Air at up to 8 bar drives this piston 17.9 mm along a 16 mm anodised bore in about 0.02 s, twice a second, with 161 N of thrust; a clamp outside may squeeze the bore by 0.1. Measured forward from its rear face, a steel wedge with a 6 mm socket, 9 deep and too thin-walled for a press fit, seats at 11.5, where a plastic stop ring of 12.6 inside and 15 outside also meets the piston, and a vent in the bore reaches back to 9.05 at the front stop, which the seal mustn't pass. It carries a 16 x 12 x 3 lip seal, a 2.5 x 1.5 wear band and, at the rear, a rod with an M2.5 stud 5 long; 3,000 a year.

Fast strokes ask for little mass, so the piston is 6061-T6, turned in one chucking to keep grooves and spigot in line. At 15.6 across it clears the bore by 0.2 all round. Only seal and band touch it, and the metal can stay bare.

The band's groove is 12.85 across, so the band stands at 15.85: its 0.15 of play outlasts the clamp's 0.1. The seal's groove runs from 5.0 to 8.5 ahead of the rear face, which keeps it 0.55 behind the vent at the front stop.

The front 1.5 mm is reduced to 14.4, so that it lands inside the plastic ring's 15 mm edge. A 5.95 spigot, 8 long, is bonded into the wedge's socket, and the shoulder behind it takes the thrust. The M2.5 hole is tapped 5.8 deep for the 5 mm stud.

The model, in FreeCAD:

```python
"""Piston. Head with grooves for the wear band and the seal, and a spigot for the wedge; the origin lies in its rear face."""

from math import radians, tan
import FreeCAD as App
import Part
from FreeCAD import Vector

EDGE = 0.3  # broken edges and lead-ins
BORE_D = 16
DRILL_POINT = 140
PISTON_D, PISTON_L, BUFFER_D, BUFFER_L = 15.6, 11.5, 14.4, 1.5
BAND_T = 1.5
BAND_GROOVE_W, BAND_LAND, BAND_PLAY = 2.6, 1.2, 0.15  # free even where a clamp squeezes the bore by 0.1
SEAL_GROOVE_D, SEAL_GROOVE_W, SEAL_LAND = 12, 3.5, 5
PLUG_D, PLUG_L, PLUG_PLAY = 6, 8, 0.05  # the piston's spigot, bonded in the wedge, whose wall is too thin for a press
STUD_D = 2.5
STUD_PITCH = 0.45
STUD_TAPPED, STUD_DRILLED = 5.8, 6.6
BAND_GROOVE_D = BORE_D - BAND_PLAY - 2 * BAND_T


def point_length(d):
    """How far a drill's point runs ahead of its full diameter."""
    return d / 2 / tan(radians(DRILL_POINT / 2))


def drill_section(d, depth):
    """Half the section of a drilled hole that runs from the origin along -X, from its point to its full diameter."""
    return [(-depth - point_length(d), 0), (-depth, d / 2)]


land, front, plug = BUFFER_L - PISTON_L, -PISTON_L - PLUG_L, (PLUG_D - PLUG_PLAY) / 2

# Half the section, from the stud's hole round the outside to the front
section = drill_section(STUD_D - STUD_PITCH, STUD_DRILLED)
section += [(-STUD_TAPPED, (STUD_D - STUD_PITCH) / 2), (-STUD_TAPPED, STUD_D / 2),
            (-EDGE / 3, STUD_D / 2), (0, STUD_D / 2 + EDGE / 3)]
section += [(0, PISTON_D / 2 - EDGE), (-EDGE, PISTON_D / 2)]
for start, d, width in ((BAND_LAND, BAND_GROOVE_D, BAND_GROOVE_W), (SEAL_LAND, SEAL_GROOVE_D, SEAL_GROOVE_W)):
    section += [(-start, PISTON_D / 2), (-start, d / 2),
                (-start - width, d / 2), (-start - width, PISTON_D / 2)]
section += [(land + EDGE, PISTON_D / 2), (land, PISTON_D / 2 - EDGE), (land, BUFFER_D / 2),
            (-PISTON_L, BUFFER_D / 2), (-PISTON_L, plug),
            (front + EDGE, plug), (front, plug - EDGE), (front, 0)]

points = [Vector(x, r, 0) for x, r in section]
profile = Part.Face(Part.makePolygon(points + points[:1]))
piston = profile.revolve(Vector(0, 0, 0), Vector(1, 0, 0), 360)

result = piston
Part.show(result)
```
